The card of a liquid-filled compass turns on a steel point in a sapphire cup, 4 mm across and 2 mm high, and this piece holds the cup. It is pressed into a 2.58 mm hole, 3.9 mm deep, in a boss of the capsule's floor, must not come out below, where a rubber diaphragm moves, and puts the top of the jewel 10.1 mm above the boss, with the bearing point 9 mm above it. The card weighs under 10 g and tilts 32 degrees any way, about a centre 9.15 mm above the boss; the plate under it has a 9.2 mm round hole about the axis, its lower face 6.3 mm above the boss. The card's two magnets, rods 3 mm thick, lie against that face with their centrelines 6.6 mm either side of the axis, and nothing here may disturb them; 30,000 a year.

Brass is non-magnetic and soft enough to form, and at 30,000 a year a headed blank wastes far less metal than turning from bar.

The tilting card settles the outline. At 32 degrees the edge of the plate's hole comes in to 2.4 mm from the axis, low down beside the stem, and the side of a magnet to 6.6 cos 32° - 4.35 sin 32° - 1.5 = 1.8 mm. A post as thick as its 5.4 mm head would foul there, so the stem is 3.2 mm. That leaves 0.8 mm to the plate but only 0.2 mm to the magnet, so the stem must not be made thicker. A short cone leads up to the head.

The shank is 2.6 mm for a light press in its hole and 3.8 mm long, so it ends 0.1 mm inside. That press is only 0.02 mm, less than a moulded hole varies, so a plain shank could come loose. The shank therefore has a straight knurl of 24 ridges, 2.7 mm across the crests, which bite 0.06 mm into the wall of the hole. They stop 0.5 mm below the stem, so that plastic they raise doesn't hold the post up. The step up to the stem seats on the boss and sets the height.

The jewel drops into a seat 4.1 mm wide and 2 mm deep. A thin collar is then rolled over its edge to a 3.5 mm opening, which holds it without glue in the liquid.

The part in FreeCAD (millimetres):

```python
"""Jewel post."""

import FreeCAD as App
import Part
from FreeCAD import Vector

POINT_Z = 39
JEWEL_H = 2
CUP = 1.1
HEAD_D = 5.4
HEAD_H = 3
STEM_D = 3.2
SHANK_D = 2.6
SHANK_L = 3.8
KNURL_D, KNURL_L, KNURL_GAP, RIDGES, RIDGE_W = 2.7, 2.5, 0.5, 24, 0.2  # straight knurl on the shank; it stops short of the stem
SEAT_R, COLLAR_R, COLLAR_H, ROLLED_R, ROLLED_H = 2.05, 2.4, 0.5, 1.75, 0.3  # its collar, before and after it is rolled over the jewel
POST_Z = 30


def turned(*points):
    """A round piece from its half section, (radius, height) from one end of the axis to the other."""
    section = Part.makePolygon([Vector(r, 0, z) for r, z in (*points, points[0])])
    return Part.Face(section).revolve(Vector(0, 0, 0), Vector(0, 0, 1), 360)


def post_section(rolled):
    top = POINT_Z + CUP - POST_Z
    collar = [(COLLAR_R, top + ROLLED_H), (ROLLED_R, top + ROLLED_H), (ROLLED_R, top), (SEAT_R, top)] if rolled else [(COLLAR_R, top + COLLAR_H), (SEAT_R, top + COLLAR_H)]
    return [(0, -SHANK_L), (SHANK_D / 2 - 0.2, -SHANK_L), (SHANK_D / 2, 0.4 - SHANK_L), (SHANK_D / 2, 0), (STEM_D / 2, 0), (STEM_D / 2, top - HEAD_H - 1),
            (HEAD_D / 2, top - HEAD_H), (HEAD_D / 2, top), (COLLAR_R, top), *collar, (SEAT_R, top - JEWEL_H), (0, top - JEWEL_H)]


def knurl():
    """Sharp ridges along the shank, each the outer corner of a square bar sunk in it."""
    x, z, c = (KNURL_D - RIDGE_W) / 2, -KNURL_GAP - KNURL_L, RIDGE_W / 2
    square = Part.makePolygon([Vector(x + c, 0, z), Vector(x, c, z), Vector(x - c, 0, z), Vector(x, -c, z), Vector(x + c, 0, z)])
    bar = Part.Face(square).extrude(Vector(0, 0, KNURL_L))
    return [bar.rotated(Vector(0, 0, 0), Vector(0, 0, 1), (i + 0.5) * 360 / RIDGES) for i in range(RIDGES)]


rolled = True

result = turned(*post_section(rolled)).multiFuse(knurl()).removeSplitter()
Part.show(result)
```
